This part joins a mower's front caster to the chassis and guides a charging tongue to two contact plates. Datum: the caster stem's axis (x = 0, positive rearward) and the chassis's flat underside (z = 0).

- Chassis: bears from x = 24 rearward; 4.2 mm tapping screws up at x = 32 and 49, y = ±24.
- Stem: two plain bushes, 12 mm outside, 9 long, with 18 mm flanges 1 mm thick. The lower flange rests on the caster fork at z = −8; the upper one ends at z = 15. A 25 mm magnet ring moves above, up to z = 33.
- Tongue: arrives from the front at z = 45, 30 wide, 17 high, tip 22 wide, and stops at x = −2.
- Contact plates: 0.8 thick, 18 long from x = −22 rearward, inner faces at y = ±17.4, screwed down at x = −13, y = ±27, z = 54.

Worst load: 80 N upward, 18 mm ahead of or behind the stem. Wet grass. 30,000 a year.

The caster's load hangs ahead of the chassis, so the base plate works as a cantilever. It is 88 mm wide and 3 mm thick. With the wheel swung forward, 80 N × 42 mm / 132 mm³ gives 25 MPa at the chassis's edge. Glass-filled nylon carries that, and one moulding can also hold the contacts in line.

A round turret 21 mm long takes a bush at each end. Its seats taper inward from 12.06 mm, so each bush starts easily and then grips.

Two hollow horns with 2.4 mm walls rise to the contact plates' screws. Their mouths narrow by 13 mm a side over 12 mm, which catches the tongue's tip about 20 mm off line. Alone, they wouldn't lead it home: the plates' front edges, at x = −22, stand 1.7 mm proud of the horns' rounded throats and would stop a tip that is more than 6 mm off line. So a lip on each horn covers the plate's edge. At the top, its face lies at y = ±17, 0.4 mm inside the plate's, and it ends at x = −22.5, 0.5 mm ahead of the plate; its draft leaves 0.3 mm at the plate's foot. Its ramp stands at 58° to the tongue's path; with a friction of 0.3, the tip slides on anything under 73°. The lip runs down to the base plate, so it leaves no undercut. Two cross walls stiffen the horns from below the tongue and the magnet. Horns and turret stand upright with draft, so the mould opens vertically.

CAD program (CadQuery, mm):

```python
"""Nose bracket. The stem's axis lies at x = 152 here, and the chassis's underside at z = 97."""

import math
import cadquery as cq

DRAFT = 1.0
SMALL_PILOT = 2.3
SMALL_BOSS = 6.4
LARGE_CLEAR = 4.5
TONGUE_Z = 142
STEM_X = 152
STEM_D = 10
FORK_TOP = 89
TURRET_Z, TURRET_MIDDLE = (FORK_TOP, 111), 100.5  # the lower bush's flange rests on the fork
WALL = 3
FLOOR_FRONT = 97
BRACKET_SCREWS, BRACKET_FRONT = [(x, y) for x in (184, 201) for y in (-24, 24)], 117
PLATE_Y, PLATE_T, PLATE_SCREW = 17.5, 0.8, (139, 27)
HORN_TOP, HORN_BACK, HORN_OUT, HORN_FUNNEL, HORN_WALL = 151, 150, 41, (12, 13), 2.4
HORN_LIP = (129.5, 17)  # x of its back, y of its face; the charging plate begins at x = 130, with its face at y = 17.4


def slope(degrees):
    return math.tan(math.radians(degrees))


def inset(corners, by):
    """The convex, counterclockwise outline moved inward, its corner radii following."""
    spots = [cq.Vector(x, y) for x, y, _ in corners]
    out = []
    for k, (p, (_, _, r)) in enumerate(zip(spots, corners)):
        a = (p - spots[k - 1]).normalized()
        b = (spots[(k + 1) % len(spots)] - p).normalized()
        q = p + cq.Vector(-a.y - b.y, a.x + b.x) * (by / (1 + a.dot(b)))
        out.append((q.x, q.y, max(r - by, 0.3) if r else 0))
    return out


def sides(corners, z):
    """The lines and arcs through corners (x, y, radius)."""
    spots, bends = [cq.Vector(x, y, z) for x, y, _ in corners], []
    for k, (p, (_, _, r)) in enumerate(zip(spots, corners)):
        if not r:
            bends.append((p,))
            continue
        a = (spots[k - 1] - p).normalized()
        b = (spots[(k + 1) % len(spots)] - p).normalized()
        half = a.getAngle(b) / 2
        reach = r / math.tan(half)
        bends.append((p + a * reach, p + (a + b).normalized() * (r / math.sin(half) - r), p + b * reach))
    edges = []
    for this, after in zip(bends, bends[1:] + bends[:1]):
        if len(this) > 1:
            edges.append(cq.Edge.makeThreePointArc(*this))
        edges.append(cq.Edge.makeLine(this[-1], after[0]))
    return edges


def flank(a, b):
    """The face between two sides: a plane or a cone."""
    if a.geomType() == "LINE":
        points = [a.startPoint(), a.endPoint(), b.endPoint(), b.startPoint()]
        return cq.Face.makeFromWires(cq.Wire.makePolygon(points, close=True))
    center = a.arcCenter()
    section = cq.Wire.makePolygon([center, a.startPoint(), b.startPoint(), b.arcCenter()], close=True)
    angle = math.degrees(a.Length() / a.radius())
    wedge = cq.Solid.revolve(section, [], angle, center, center + cq.Vector(0, 0, 1))
    return cq.Workplane(obj=wedge).faces("%CONE").val()


def prism(corners, z0, z1, draft):
    """The outline at z0 drawn out to z1, narrowing by the draft."""
    first = sides(corners, z0)
    last = sides(inset(corners, abs(z1 - z0) * slope(draft)), z1)
    faces = [flank(a, b) for a, b in zip(first, last)]
    faces += [cq.Face.makeFromWires(cq.Wire.assembleEdges(ring)) for ring in (first, last)]
    return cq.Solid.makeSolid(cq.Shell.makeShell(faces))


def pegs(spots, z0, z1, d, draft):
    """Round bosses or holes of diameter d at z0, narrowing toward z1."""
    high, way = abs(z1 - z0), cq.Vector(0, 0, math.copysign(1, z1 - z0))
    return cq.Compound.makeCompound(
        [cq.Solid.makeCone(d / 2, d / 2 - high * slope(draft), high, cq.Vector(x, y, z0), way) for x, y in spots]
    )


def inside_corners(body):
    """The edges at which two faces meet in a sharp hollow."""
    solid = body.solids().val()
    found = []
    for edge in solid.Edges():
        faces = edge.ancestors(solid, "Face").Faces()
        if len(faces) != 2:
            continue
        p = edge.positionAt(0.5)
        a, b = (face.normalAt(p) for face in faces)
        if a.cross(b).Length > 0.5 and solid.isInside(p + (a - b) * 0.01):
            found.append(edge)
    return found


def mirrored(solid):
    return cq.Compound.makeCompound([solid, solid.mirror("XZ")])


def horns(depth):
    """The two uprights that funnel the dock's contacts in and carry the charging plates."""
    front, inner, (long, wide) = BRACKET_FRONT + 1, PLATE_Y + PLATE_T + 0.3, HORN_FUNNEL
    r = 3 + depth / 3
    plan = [(front, inner + wide, r), (front + long, inner, 6), (HORN_BACK, inner, r), (HORN_BACK, HORN_OUT, r), (front, HORN_OUT, r)]
    return mirrored(prism(inset(plan, depth), HORN_TOP - depth, FLOOR_FRONT - WALL - depth, -0.7))


def horn_lips():
    """Ramps in the horns' throats that lead the tongue's tip past the charging plates' front edges."""
    back, face = HORN_LIP
    plan = [(back - 6.5, face + 9.44, 0), (back - 0.6, face, 0.3), (back, face, 0.3), (back, face + 3.1, 0), (back - 6.5, face + 10.1, 0)]
    return mirrored(prism(plan, HORN_TOP, FLOOR_FRONT - 1, -0.7))


def plate_screws():
    return [(PLATE_SCREW[0], way * PLATE_SCREW[1]) for way in (-1, 1)]


def make_nose_bracket():
    stem, screws = [(STEM_X, 0)], plate_screws()
    bracket = (
        cq.Workplane("XY", origin=(BRACKET_FRONT - 1, 0, FLOOR_FRONT - WALL))
        .box(207 - BRACKET_FRONT + 1, 2 * (HORN_OUT + 3), WALL, centered=(False, True, False))
        .edges("|Z")
        .fillet(5)
        .union(horns(0))
    )
    for x, top in ((BRACKET_FRONT + 5, TONGUE_Z - 13), (STEM_X - 9, TURRET_Z[1] - 2)):
        rib = (
            cq.Workplane("XY", origin=(x + HORN_WALL / 2, 0, FLOOR_FRONT - 1))
            .rect(HORN_WALL, 2 * (HORN_OUT - 8))
            .extrude(top - FLOOR_FRONT + 1, taper=0.5)
        )
        bracket = bracket.union(rib)
    bracket = bracket.cut(horns(HORN_WALL))
    for end in (TURRET_Z[1], TURRET_Z[0] + 1):
        bracket = bracket.union(pegs(stem, FLOOR_FRONT - 1, end, STEM_D + 8.6, DRAFT))
    bracket = bracket.newObject(inside_corners(bracket)).fillet(HORN_WALL / 2)
    bracket = bracket.union(horn_lips())  # after the radii: one behind a lip would foul the plate's edge
    for end in (TURRET_Z[0] + 1, TURRET_Z[1]):
        bracket = bracket.cut(pegs(stem, end, TURRET_MIDDLE, STEM_D + 2.06, 0.5))
    clearance = (
        cq.Workplane("XY", origin=(0, 0, FLOOR_FRONT - 4))
        .pushPoints(BRACKET_SCREWS)
        .circle(LARGE_CLEAR / 2)
        .extrude(5)
    )
    return (
        bracket.union(pegs(screws, HORN_TOP - 10, HORN_TOP - 1, SMALL_BOSS - 0.4, -0.5))
        .cut(pegs(screws, HORN_TOP, HORN_TOP - 11, SMALL_PILOT + 0.1, 0.5))
        .cut(clearance)
    )


result = make_nose_bracket()
```
